A notice board of 555 × 560 × 2 mm at the stern of a moored lake platform is held by two uprights, which stand on top of a 60 mm square stainless cross tube and are welded to it all round. Measured up from that tube's top, the board reaches from 30 to 590 mm, and its M5 screws cross each upright fore and aft at 90 and 530 mm. A 25 m/s gale puts about 73 N on each upright at 310 mm height, rain falls on it all year, and 120 uprights are needed a year.

The load is small, so the post follows from a flat seat for the board and from corrosion. I take 25 × 25 × 3 mm square tube in stainless steel 304, which matches the cross tube, and saw it to 600 mm, 10 mm above the board.

Two 5.5 mm holes at 90 and 530 mm pass both walls for the M5 screws. The top stays open, so rain gets in; a third 5.5 mm hole, 12 mm above the foot, lets it out, all but the last 9 mm below the hole's edge. That little is fresh water, which 304 withstands, and it has room to rise as it freezes. That hole is also the weakest section: 73 N × 0.298 m = 22 N m gives about 20 MPa, far below the steel's 205 MPa yield. Saw and drill are all it needs.

The model, in FreeCAD:

```python
"""Sign post, drawn lying along X about its middle: the foot is at x = -300, the top at x = 300."""

import FreeCAD as App
import Part
from FreeCAD import Vector

DRAIN_D, DRAIN_AT = 5.5, 12  # rain leaves the post near its foot
M5 = 5.5
SIGN_H = 560
SIGN_POST = 25
SIGN_WALL = 3
SIGN_TOP = 600
SIGN_SCREWS = 440
BOTH = (-1, 1)


def tube_corner(wall):
    return min(2 * wall, wall + 3)


def rounded_bar(length, w, h, radius):
    """Bar along X about the origin, with its four long edges rounded."""
    bar = Part.makeBox(length, w, h, Vector(-length / 2, -w / 2, -h / 2))
    long_edges = [e for e in bar.Edges if e.BoundBox.XLength > length / 2]
    return bar.makeFillet(radius, long_edges)


def box_tube(length, w, h, wall, holes=()):
    """Square tube along X about the origin; holes are (x, diameter) and run along Z."""
    tube = rounded_bar(length, w, h, tube_corner(wall))
    tube = tube.cut(rounded_bar(length, w - 2 * wall, h - 2 * wall, tube_corner(wall) - wall))
    for x, d in holes:
        tube = tube.cut(Part.makeCylinder(d / 2, 2 * h, Vector(x, 0, -h)))
    return tube


SIGN_Z = SIGN_TOP - 10 - SIGN_H / 2
SIGN_POST_HOLES = [(SIGN_Z + side * SIGN_SCREWS / 2 - SIGN_TOP / 2, M5) for side in BOTH] + [(DRAIN_AT - SIGN_TOP / 2, DRAIN_D)]


def make_sign_post():
    return box_tube(SIGN_TOP, SIGN_POST, SIGN_POST, SIGN_WALL, SIGN_POST_HOLES)


result = make_sign_post()
Part.show(result)
```
